Needed 3,000 times a year, this spindle carries a belt pulley and a saw blade in two 6206 bearings (30 mm bore, inner rings 40 mm across) whose facing sides stand 46 mm each side of the datum, the midpoint between them; each bearing is 16 mm wide and slides on from its own end. At −91 mm it locates a 22 mm pulley hub, 20 mm long, driven by a 6 × 6 × 18 mm key and clamped by a 3 mm washer and an M16 × 1.5 nut 8 mm high, tightened to 50 N m; at +88 mm it locates a blade flange with a 22 H6 bore, which must run true without play, followed by a loose flange and an M22 × 1.5 left-hand nut, 18 mm high, whose inner face stands at 104 mm without a blade and up to 107.2 mm with one. It carries 600 N at −106.5 mm, 300 N at +97 mm and 20 N m, and must be held from the blade end while either nut is turned.

Stresses are modest, so plain C45 bar is enough. The highest direct stress is in the relief behind the M16 thread: 50 N m gives about 18.4 kN on a 13.7 mm neck, or 125 MPa.

The 36 mm middle gives each bearing a shoulder that touches its inner ring only. Journals are ground to 30.002 to 30.011 mm for a tight fit. Outside them the shaft drops to 29.95 mm, so the bearings slide on until the last 17 mm.

The flange seat is ground to 22.022 to 22.031 mm, a light press fit, against a ground shoulder. Each 22 mm seat ends short of the face that clamps it: the pulley's is 19 mm long under a 20 mm hub, and the blade end's stops at 103.5 mm.

A 10 mm hexagon socket in the nose holds the shaft. Its coned mouth is also one of the two centres for grinding.

CAD program (FreeCAD, mm):

```python
"""Shaft."""

from math import cos, pi, radians, sin, tan
import FreeCAD as App
import Part
from FreeCAD import Vector

KEY_W = 6
KEY_H = 6
KEY_L = 18
KEYSEAT_DEPTH = 3.5
TAIL_THREAD = 16
NOSE_THREAD = 22
HOUSING_L = 140
SHOULDER_X = 46  # each bearing's inner face, from the middle
PULLEY_W = 31
PULLEY_GAP = 21
FLANGE_GAP = 18
SHAFT_L, SHAFT_D, TIP_D, TIP_L = 251, 29.95, 19, 4  # the bearings slide over the exposed lengths
MIDDLE_D, JOURNAL_D, JOURNAL_L = 36, 30.01, 17  # journals 30 k5
PULLEY_BORE, PULLEY_SEAT_D = 22, 21.99  # 22 H7/h6
FLANGE_SEAT_D = 22.03
PULLEY_SEAT_L, FLANGE_SEAT_L = 19, 15.5  # each ends short of what clamps it
UNDERCUT_W, UNDERCUT_DEPTH = 1.1, 0.3  # run-out of the grinding wheel
NECK_W, NECK_DEPTH = 3, 1.15  # thread reliefs
CENTRE_D, CENTRE_ANGLE, CENTRE_DRILL_D, CENTRE_DRILL_L = 5.3, 60, 2.5, 5  # DIN 332 A centre in the tail
HEX_AF, HEX_DEPTH = 10, 12  # an ISO 2936 key in the nose holds the spindle while a nut is turned
HEX_MOUTH_D, HEX_DRILL_D, HEX_DRILL_L = 14, 10.2, 14  # its mouth is the other centre
LEAD_IN, CHAMFER, EDGE_BREAK, DRILL_ANGLE = 1, 0.5, 0.3, 118
PULLEY_X = -HOUSING_L / 2 - PULLEY_GAP
FLANGE_X = HOUSING_L / 2 + FLANGE_GAP
TAIL_X = PULLEY_X - PULLEY_W
TIP_X = TAIL_X + SHAFT_L
TAIL_NECK_X = PULLEY_X - PULLEY_SEAT_L
NOSE_NECK_X = FLANGE_X + FLANGE_SEAT_L
KEY_X = PULLEY_X - CHAMFER - KEY_L / 2
KEYSEAT_Z = PULLEY_BORE / 2 - KEYSEAT_DEPTH


def cone_depth(d, angle):
    return d / 2 / tan(radians(angle / 2))


def rod(d, x0, x1):
    """A cylinder on the axis between two places."""
    return Part.makeCylinder(d / 2, x1 - x0, Vector(x0, 0, 0), Vector(1, 0, 0))


def rims(part, *places):
    """The round edges at each (diameter, x)."""
    return [edge for edge in part.Edges if isinstance(edge.Curve, Part.Circle) for d, x in places
            if abs(2 * edge.Curve.Radius - d) < 1e-3 and abs(edge.Curve.Center.x - x) < 1e-3]


def turned(section):
    """The solid that a half section of (x, radius) points sweeps about the axis."""
    points = [Vector(x, r, 0) for x, r in section]
    return Part.Face(Part.makePolygon(points + points[:1])).revolve(Vector(0, 0, 0), Vector(1, 0, 0), 360)


def groove(x, d, width, depth):
    """A ring centred on x that cuts to a depth below a diameter."""
    x0, x1 = x - width / 2, x + width / 2
    r0, r1 = d / 2 - depth, d / 2 + depth
    return turned([(x0, r0), (x1, r0), (x1, r1), (x0, r1)])


def centre_hole(end, side, mouth_d, drill_d, depth):
    """A drilled hole with a centre's cone at its mouth."""
    section = [(0, 0), (0, mouth_d / 2), (cone_depth(mouth_d - drill_d, CENTRE_ANGLE), drill_d / 2),
               (depth, drill_d / 2), (depth + cone_depth(drill_d, DRILL_ANGLE), 0)]
    return turned([(end - side * x, r) for x, r in section[::side]])


journal_end = SHOULDER_X + JOURNAL_L
steps = [rod(*step) for step in (
    (TAIL_THREAD, TAIL_X, TAIL_NECK_X), (PULLEY_SEAT_D, TAIL_NECK_X, PULLEY_X),
    (SHAFT_D, PULLEY_X, FLANGE_X), (JOURNAL_D, -journal_end, journal_end), (MIDDLE_D, -SHOULDER_X, SHOULDER_X),
    (FLANGE_SEAT_D, FLANGE_X, NOSE_NECK_X), (NOSE_THREAD, NOSE_NECK_X, TIP_X - TIP_L), (TIP_D, TIP_X - TIP_L, TIP_X))]
shaft = steps[0].multiFuse(steps[1:]).removeSplitter()
shaft = shaft.makeChamfer(LEAD_IN, rims(shaft, (TAIL_THREAD, TAIL_X), (NOSE_THREAD, TIP_X - TIP_L)))
shaft = shaft.makeChamfer(CHAMFER, rims(shaft, (MIDDLE_D, -SHOULDER_X), (MIDDLE_D, SHOULDER_X), (TIP_D, TIP_X)))

cuts = []
for side, thread, neck, seat, shoulder in ((-1, TAIL_THREAD, TAIL_NECK_X, PULLEY_SEAT_D, PULLEY_X),
                                           (1, NOSE_THREAD, NOSE_NECK_X, FLANGE_SEAT_D, FLANGE_X)):
    cuts.append(groove(neck + side * NECK_W / 2, thread, NECK_W, NECK_DEPTH))
    cuts.append(groove(shoulder + side * UNDERCUT_W / 2, seat, UNDERCUT_W, UNDERCUT_DEPTH))
    cuts.append(groove(side * (SHOULDER_X + UNDERCUT_W / 2), JOURNAL_D, UNDERCUT_W, UNDERCUT_DEPTH))
cuts.append(centre_hole(TAIL_X, -1, CENTRE_D, CENTRE_DRILL_D, CENTRE_DRILL_L))
cuts.append(centre_hole(TIP_X, 1, HEX_MOUTH_D, HEX_DRILL_D, HEX_DRILL_L))
for tool in cuts:
    shaft = shaft.cut(tool)
shaft = shaft.removeSplitter()
shaft = shaft.makeChamfer(EDGE_BREAK, rims(shaft, (PULLEY_SEAT_D, TAIL_NECK_X), (SHAFT_D, PULLEY_X),
                                           (SHAFT_D, FLANGE_X), (FLANGE_SEAT_D, NOSE_NECK_X)))

hex_r = HEX_AF / 2 / cos(pi / 6)
corners = [Vector(TIP_X, hex_r * cos(i * pi / 3), hex_r * sin(i * pi / 3)) for i in range(6)]
hexagon = Part.Face(Part.makePolygon(corners + corners[:1]))
shaft = shaft.cut(hexagon.extrude(Vector(-HEX_DEPTH, 0, 0)))

# keyseat, open to the relief
open_x = TAIL_NECK_X - NECK_W / 2
round_x = KEY_X + KEY_L / 2 - KEY_W / 2
a = Vector(round_x, KEY_W / 2, KEYSEAT_Z)
b = Vector(open_x, KEY_W / 2, KEYSEAT_Z)
c = Vector(open_x, -KEY_W / 2, KEYSEAT_Z)
d = Vector(round_x, -KEY_W / 2, KEYSEAT_Z)
key_end = Part.Arc(d, Vector(round_x + KEY_W / 2, 0, KEYSEAT_Z), a).toShape()
keyseat = Part.Face(Part.Wire(Part.makePolygon([a, b, c, d]).Edges + [key_end]))
shaft = shaft.cut(keyseat.extrude(Vector(0, 0, KEY_H)))

result = shaft.removeSplitter()
Part.show(result)
```
